Readings of 0.01 mm are taken from this hand against a ring of 100 ticks, so it must be light, well balanced and fine at the tip.

Datum: the hand's rear face and its axis of rotation.

- Its hub has a 1.98 mm shank and grips a thickness of 0.3 mm between a 3.5 mm cap and a riveted tail 2.4 mm wide.
- The ticks are 0.15 mm wide and run from radius 25.5 mm inward, the short ones to 23 mm.
- The crystal's inside is 1.5 mm in front at the centre and 0.6 mm at radius 24.5 mm. Its wall stands at radius 26 mm.
- Another hub ends 0.4 mm behind.
- A hairspring loads the gears with only 0.008 N mm at this axis. The hand's own weight must not overcome it in any position.
- The background is white. Yearly number: 10,000.

I blank the hand flat from 0.3 mm brass C260, ream its 2 mm hole to centre it on the hub, and paint it black for contrast with the white dial.

The tip reaches 24.5 mm, so it overlaps even the short ticks by 1.5 mm and stays clear of the crystal's wall. It is 0.3 mm wide there. Tick spacing at that radius is 1.54 mm, so a fifth of a division can be judged.

The blade narrows from 1 mm at the hub, which keeps weight near the axis. A tail 10 mm long and 1.2 mm wide offsets part of the blade. What remains is about 0.0025 N mm with the hand level, under a third of the hairspring's 0.008. A longer tail would balance it fully but look more like a second pointer.

A disc of 3.8 mm round the hole backs the hub's cap.

The part in FreeCAD (millimetres):

```python
"""Pointer."""

import FreeCAD as App
import Part
from FreeCAD import Vector

POINTER_L = 24.5
POINTER_TAIL = 10
POINTER_T = 0.3
HUB_CAP = 3.5
HUB_SEAT = 2
length = POINTER_L
tail = POINTER_TAIL
cap = HUB_CAP
hole = HUB_SEAT
tip = 0.3

needle = Part.Face(Part.makePolygon([
    Vector(0, -0.5, 0),
    Vector(length, -tip / 2, 0),
    Vector(length, tip / 2, 0),
    Vector(0, 0.5, 0),
    Vector(0, -0.5, 0),
])).extrude(Vector(0, 0, POINTER_T))

r = 1.2 / 2
top = Vector(-tail + r, r, 0)
bottom = Vector(-tail + r, -r, 0)
tail_wire = Part.Wire([
    Part.makePolygon([bottom, Vector(0, -r, 0), Vector(0, r, 0), top]),
    Part.Arc(top, Vector(-tail, 0, 0), bottom).toShape(),
])
tail_bar = Part.Face(tail_wire).extrude(Vector(0, 0, POINTER_T))

hub = Part.makeCylinder(cap / 2 + 0.15, POINTER_T)
bore = Part.makeCylinder(hole / 2, POINTER_T)

result = hub.multiFuse([needle, tail_bar]).cut(bore).removeSplitter()
Part.show(result)
```
